The player turns a knob to set the launcher's elevation, and the setting must stay when the knob is released. The part wanted is the worm between knob and wheel.

The wheel has 24 teeth of module 1.25, cut for a one-start, right-hand worm; the centre distance is 21 mm. Put z = 0 at the middle of the mesh, with the knob on the +z side. A plastic box carries the worm in two 6.2 mm bores. Its inner thrust faces are at z -20.3 and 25.8, its outer ones at -24.5 and 30. The knob is pressed on the worm's 6 mm stem: its D bore is 5.91 mm, flat 2 mm from the axis, and runs from z 54 to 64.

A hand on the outlet loads the worm with 600 N along its axis, toward the knob. End play would be felt as a loose head. Used by hand only, indoors; 3,000 a year.

With 30 mm of wheel pitch diameter, the 21 mm centre distance leaves 12 mm for the worm. One start of module 1.25 then has a lead angle of atan(1.25 / 12) = 5.9°. It locks itself as long as friction stays above about 0.10, which has to be tried with grease.

It is turned in one piece from stainless bar, 88.5 mm long. The thread is 18 mm long, with necks of 8.6 mm on both sides, just below its root, where the tool runs out. Collars of 14.5 mm at the ends bear on the box: 600 N on 135 mm² is 4.4 MPa, gentle for plastic.

The lower collar stops 0.7 mm short of its thrust face. A wave washer fits there and pushes the worm toward the knob, as the load does, so the play is not felt. The 6 mm stem ends in a 10 mm long flat for the knob.

CAD program (CadQuery, mm):

```python
"""Worm. One start, right hand, 5.9 degrees of lead: it locks itself. The stem's end has a flat for the knob."""

from math import pi, radians, tan
import cadquery as cq

WORM_MODULE = 1.25
WORM_D = 12
WORM_LONG = 18
WORM_LEAD = pi * WORM_MODULE
WORM_BOX = (-30, 24.5, -31.5, 20)  # in the box's own axes: x from, to, z from, to; the worm's +z is the box's -x
THRUST_WALL = 4.2
WAVE_GAP = 0.7
KNOB_Z = 54
KNOB_HIGH = 13
STEM_D = 6

WORM_ENDS = (-WORM_BOX[1] + THRUST_WALL + WAVE_GAP, -WORM_BOX[0] - THRUST_WALL - 0.08)  # its shoulders: a wave washer at the foot presses it the way that the head's weight does
WORM_FOOT, WORM_COLLAR = -WORM_BOX[1], WORM_ENDS[0] + 2
WORM_GROOVE = 0.9  # width at the root
WORM_TOP, WORM_FLAT, WORM_RELIEF = KNOB_Z + KNOB_HIGH - 3, 2, WORM_LONG / 2 + 8
WORM_TIP, WORM_ROOT, WORM_NECK = WORM_D / 2 + WORM_MODULE, WORM_D / 2 - 1.25 * WORM_MODULE, 4.3


def worm_profile():
    (low, high), stem, half = WORM_ENDS, STEM_D / 2, WORM_LONG / 2
    return [(stem - 0.3, WORM_FOOT), (stem, WORM_FOOT + 0.3), (stem, low), (WORM_TIP, low), (WORM_TIP, WORM_COLLAR), (WORM_NECK, WORM_COLLAR), (WORM_NECK, -half), (WORM_TIP, -half), (WORM_TIP, half),
            (WORM_NECK, half), (WORM_NECK, WORM_RELIEF), (WORM_TIP, WORM_RELIEF), (WORM_TIP, high), (stem, high), (stem, WORM_TOP - 0.5), (stem - 0.5, WORM_TOP)]


tip, root = WORM_TIP, WORM_ROOT
flank = (tip + 0.2 - root) * tan(radians(20))
one_turn = (
    cq.Workplane("XZ")
    .polyline([(root, -WORM_GROOVE / 2), (tip + 0.2, -WORM_GROOVE / 2 - flank), (tip + 0.2, WORM_GROOVE / 2 + flank), (root, WORM_GROOVE / 2)])
    .close()
    .sweep(cq.Wire.makeHelix(WORM_LEAD, WORM_LEAD, root), isFrenet=True)
)

worm = (
    cq.Workplane("XZ")
    .polyline([(0, WORM_FOOT), *worm_profile(), (0, WORM_TOP)])
    .close()
    .revolve(360, (0, 0, 0), (0, 1, 0))
)
for k in range(-3, 3):
    worm = worm.cut(one_turn.translate((0, 0, k * WORM_LEAD)))

flat = (
    cq.Workplane("XY", origin=(0, WORM_FLAT, KNOB_Z))
    .box(8, 4 - WORM_FLAT, WORM_TOP - KNOB_Z, centered=(True, False, False))
)
result = worm.cut(flat)
```
